Front of a Type 2 car connector (IEC 62196-2), 30,000 a year, outdoors, IP44 when mated, -25 to +40 °C. Datum: the handle's front, z toward the car, y toward the flat.

- Car: outline 63 × 56 mm outside, 51.8 inside; rim at z = 34.5. The inlet's block is 33.5 long, its bores 29 deep, pins 6 and 3. Power ways: (0, 0), (±16, 0), (±8, -13.9); pilots: (±8, 11.2). The bolt enters from either side or the flat, at z = 24.
- Sockets, from behind: bodies 8.4 and 4.6 with O-rings, tips at z = 27.5, collars 11 and 6.8 seated at z = -4.
- Retainer plate at z = -10, screwed at (±16.3, -9.6), (0, 12.5); wire seal, 5 thick, from z = -30.
- Handle: two halves, 3 mm front wall, D-shaped hole 57.1 across.

Plugging takes 80 N; the locked lead may be pulled with 200 N. Live parts are inside.

The standard fixes the face; my choices are depth, strength and sealing. I mould the nose in glass-filled, flame-retardant nylon, stiff enough to hold the seven tubes in line.

The tubes end 5.5 mm below the rim. With the inlet's block fully in, that leaves 1 mm before the bottom of its bores, so a gauge must confirm it. Each tube closes to a 7.4 or 4 mm mouth, which lets the pin in and covers the socket's edge.

The bolt enters an 8 × 9 mm window in either side, or a blind pocket in the flat. The wall between window and rim is 6 mm long and nearly 5 thick, so 200 N shears it at about 3.5 MPa (200 / (2 × 29)).

At the back of the 3 mm floor, the bores flare to lead the O-rings in, and 3 mm high rings round the collars lengthen the creepage path. A skirt encloses the contacts and takes the wire seal. A flange behind the neck is caught all round by the handle. Slides form windows and neck.

The model, in build123d:

```python
"""Nose."""

from math import radians, tan
from build123d import *

WALL = 3
DRAFT = 0.6
PILOT_HOLE = 2.55
SCREW_BOSS = 6.4
BARREL = 6
BARREL_BORE = 3.6
NOSE_R, NOSE_L, WELL_R, WELL_DEPTH, FLAT = 31.5, 34.5, 25.9, 35.5, 7
FLOOR, TUBE_END = NOSE_L - WELL_DEPTH, NOSE_L - 5.5  # longer than usual, the tubes keep 1 of end room in the 29 deep bores of the inlet's 33.5 long block
TUBE_LIP, TUBE_CONE = 1.3, 1
POWER_WAYS = {"PE": (0, 0), "L": (16, 0), "N": (-16, 0), "L2": (8, -13.9), "L3": (-8, -13.9)}
PILOT_WAYS = {"CP": (-8, 11.2), "PP": (8, 11.2)}
POWER = dict(ways=list(POWER_WAYS.values()), tube=13.8, mouth=7.4, guide=3, bore=5.82, relief=6.2, body=8.4, root=7.1, collar=11, barrel=BARREL, wire=BARREL_BORE)
PILOT = dict(ways=list(PILOT_WAYS.values()), tube=9.3, mouth=4, guide=9, bore=2.88, relief=3.2, body=4.6, root=3.2, collar=6.8, barrel=3.2, wire=1.5)
SOCKET_SEAT = FLOOR - WALL
SOCKET_BACK = -6
RETAINER_Z = -10
NECK_R = 28.4
NECK_L = 3.6
SKIRT_IN = 23.7
SKIRT_OUT = 25.7
SKIRT_END = -30
WIRE_SEAL_T = 5
NECK_FLAT = FLAT + 0.5
RETAINER_SCREWS = [(-16.3, -9.6), (16.3, -9.6), (0, 12.5)]
LOCK_Z, LOCK_L, LOCK_W = 24, 9, 8
LOCKS = {"+X": (0, WELL_R - 0.5), "-X": (180, WELL_R - 0.5), "+Y": (90, WELL_R - FLAT + 1.5)}  # angle and floor
ON = (Align.CENTER, Align.CENTER, Align.MIN)
CUT = Mode.SUBTRACT


def pegs(spots, d, z0, z1, draft=0, mode=Mode.ADD):
    """Bosses or holes, d across at z0, that narrow by their draft toward z1."""
    with Locations(*[Location((x, y, z0), (0 if z1 > z0 else 180, 0, 0)) for x, y in spots]):
        high = abs(z1 - z0)
        if draft:
            return Cone(d / 2, d / 2 - high * tan(radians(draft)), high, align=ON, mode=mode)
        return Cylinder(d / 2, high, align=ON, mode=mode)


def pilots(spots, z0, z1):
    """Cored holes for tapping screws."""
    return pegs(spots, PILOT_HOLE, z0, z1, DRAFT, CUT)


def dee(r, z0, z1, draft_angle=0, flat=FLAT, corner=2, mode=Mode.ADD):
    """The Type 2 outline, a circle with a flat, from z0 to z1."""
    with BuildPart() as prism:
        with BuildSketch(Plane.XY.offset(z0)) as outline:
            Circle(r)
            split(bisect_by=Plane.XZ.offset(flat - r))
            fillet(outline.vertices().group_by(Axis.Y)[-1], max(r - 23, corner))
        extrude(amount=z1 - z0)
        if draft_angle:
            draft(prism.faces().filter_by(Axis.Z, reverse=True), Plane.XY.offset(z0), draft_angle if z1 > z0 else -draft_angle)
    return add(prism.part, mode=mode)


def lock_window(angle, floor):
    """Where the car's bolt enters the nose."""
    with BuildPart() as window:
        with BuildSketch(Plane((floor, 0, LOCK_Z), (0, 1, 0), (1, 0, 0))):
            Rectangle(LOCK_W, LOCK_L)
        extrude(amount=NOSE_R, taper=-1)
    return window.part.rotate(Axis.Z, angle)


with BuildPart() as nose:
    dee(NOSE_R, 0, NOSE_L, DRAFT)
    chamfer(nose.edges().group_by(Axis.Z)[-1], 1)
    dee(NECK_R, 0, -NECK_L, flat=NECK_FLAT)
    dee(NECK_R + 2, -NECK_L, SOCKET_BACK, flat=NECK_FLAT, corner=11)  # flange that the shells catch all round
    dee(SKIRT_OUT, SKIRT_END, SOCKET_BACK, -DRAFT)
    dee(SKIRT_IN, SKIRT_END, SKIRT_END + WIRE_SEAL_T, DRAFT, mode=CUT)
    dee(SKIRT_IN - 1, SKIRT_END, SOCKET_SEAT, DRAFT, mode=CUT)
    dee(WELL_R, FLOOR, NOSE_L, -DRAFT, mode=CUT)
    pegs(RETAINER_SCREWS, SCREW_BOSS, RETAINER_Z, SOCKET_SEAT, -1)
    pegs([(-19, -11.2), (19, -11.2)], 5, RETAINER_Z, SOCKET_SEAT, -1)  # ties the bosses to the skirt
    for kind in (POWER, PILOT):
        ways = kind["ways"]
        pegs(ways, kind["tube"] + 0.3, FLOOR, TUBE_END, DRAFT)
        pegs(ways, kind["tube"], SOCKET_SEAT, SOCKET_SEAT - 3)  # creepage barriers
        pegs(ways, kind["collar"] + 0.4, SOCKET_SEAT, SOCKET_SEAT - 3, mode=CUT)
        pegs(ways, kind["body"] + 0.5, TUBE_END - TUBE_LIP, SOCKET_SEAT, -DRAFT, CUT)
        pegs(ways, kind["body"] + 1.5, SOCKET_SEAT, SOCKET_SEAT + 1, 25, CUT)  # lead-in for the O-ring
        pegs(ways, kind["mouth"], TUBE_END - TUBE_LIP, TUBE_END, mode=CUT)
        pegs(ways, kind["mouth"], TUBE_END - TUBE_CONE, TUBE_END, -45, CUT)
    pilots(RETAINER_SCREWS, RETAINER_Z, FLOOR - 1.8)
    add([lock_window(*lock) for lock in LOCKS.values()], mode=CUT)

result = nose.part
```
